A crop-spraying drone throws its liquid off spinning atomisers. Design the spinning piece that turns a stream into even droplets. Datum: the motor's axis, at the underside of the still lid above, which is 48 mm across.

- The motor turns a 4 mm shaft at up to 10,000 rpm. A collar on it, 8 mm across, ends 15 mm below the lid in a tang 5 mm wide and 1.4 mm high.
- A nut clamps the piece against the collar, through a hollow cone whose floor is 27 mm below the lid. Inside, the cone is 51 mm across down to 9.5 mm below the lid, then narrows to 25 mm at its floor.
- A 4 mm feed pipe comes down 19.5 mm from the axis and bends inward. Its mouth is 8.5 mm from the axis and 11 mm below the lid.
- Flow: 0.5 to 0.75 l/min of crop chemicals.
- 600 a year.

The stream arrives near the axis and must reach the edge as a thin, even film. A cup does this: liquid lands on its floor, climbs the flaring wall and leaves through the rim. The floor is 28 mm across and 15 mm below the lid, the mouth 47 mm, so the wall clears the pipe. The rim is 56 mm across and runs 1 mm under the lid. Twenty-four grooves, 2 x 2 mm, divide the film into equal threads.

At 10,000 rpm the rim moves at 29 m/s. Hoop stress is about 1,410 x 29² = 1.2 MPa, so plastic will do; acetal is light, machines cleanly and soaks up little water. At 600 a year it is turned, with rim and bore in one chucking so that it runs true.

A 16 mm hub reaches down to the cone's floor and takes the nut's clamping. The tang drives in a milled slot, 5.1 mm wide and 1.5 mm deep.

CAD program (CadQuery, mm):

```python
"""Spray disc. A cup: the liquid lands at its hub, climbs its wall as an even film, and leaves by the grooves of its rim.
z = 0 is the top of the rim, 1 mm below the lid's underside."""

import cadquery as cq

LEAD_IN = 0.5
DISC_D = 56
DISC_T = 5
DISC_DISH_D = 47
DISC_FLOOR_D = 28
DISC_DISH = 14
DISC_WALL = 2.5
DISC_GROOVES, DISC_GROOVE_W, DISC_GROOVE_DEPTH, DISC_HUB_D, DISC_BORE = 24, 2, 2, 16, 4.1
TANG_SLOT = (13, 5.1, 1.5)
CONE_H = 24
CONE_FLOOR = 3

DISC_HUB_END = -DISC_T - CONE_H + CONE_FLOOR
DISC_SKIN = [(DISC_HUB_D / 2 - LEAD_IN, DISC_HUB_END), (DISC_HUB_D / 2, DISC_HUB_END + LEAD_IN), (DISC_HUB_D / 2, -DISC_DISH - DISC_WALL),
             (DISC_FLOOR_D / 2 + 1, -DISC_DISH - DISC_WALL), (DISC_DISH_D / 2 + 0.5, -DISC_T), (DISC_D / 2, -DISC_T), (DISC_D / 2, 0)]
DISC_CUP = [(DISC_DISH_D / 2, 0), (DISC_DISH_D / 2, -DISC_GROOVE_DEPTH), (DISC_FLOOR_D / 2, -DISC_DISH)]

disc = (
    cq.Workplane("XZ")
    .polyline(DISC_SKIN + DISC_CUP + [(DISC_BORE / 2, -DISC_DISH), (DISC_BORE / 2, DISC_HUB_END)])
    .close()
    .revolve(360, (0, 0, 0), (0, 1, 0))
)
grooves = (
    cq.Workplane("XY")
    .polarArray(DISC_D / 2, 0, 360, DISC_GROOVES)
    .rect(DISC_D - DISC_DISH_D + 2, DISC_GROOVE_W)
    .extrude(-DISC_GROOVE_DEPTH)
)
tang_slot = (
    cq.Workplane("XY")
    .workplane(offset=-DISC_DISH)
    .slot2D(*TANG_SLOT[:2])
    .extrude(-TANG_SLOT[2])
)

result = disc.cut(grooves).cut(tang_slot)
```
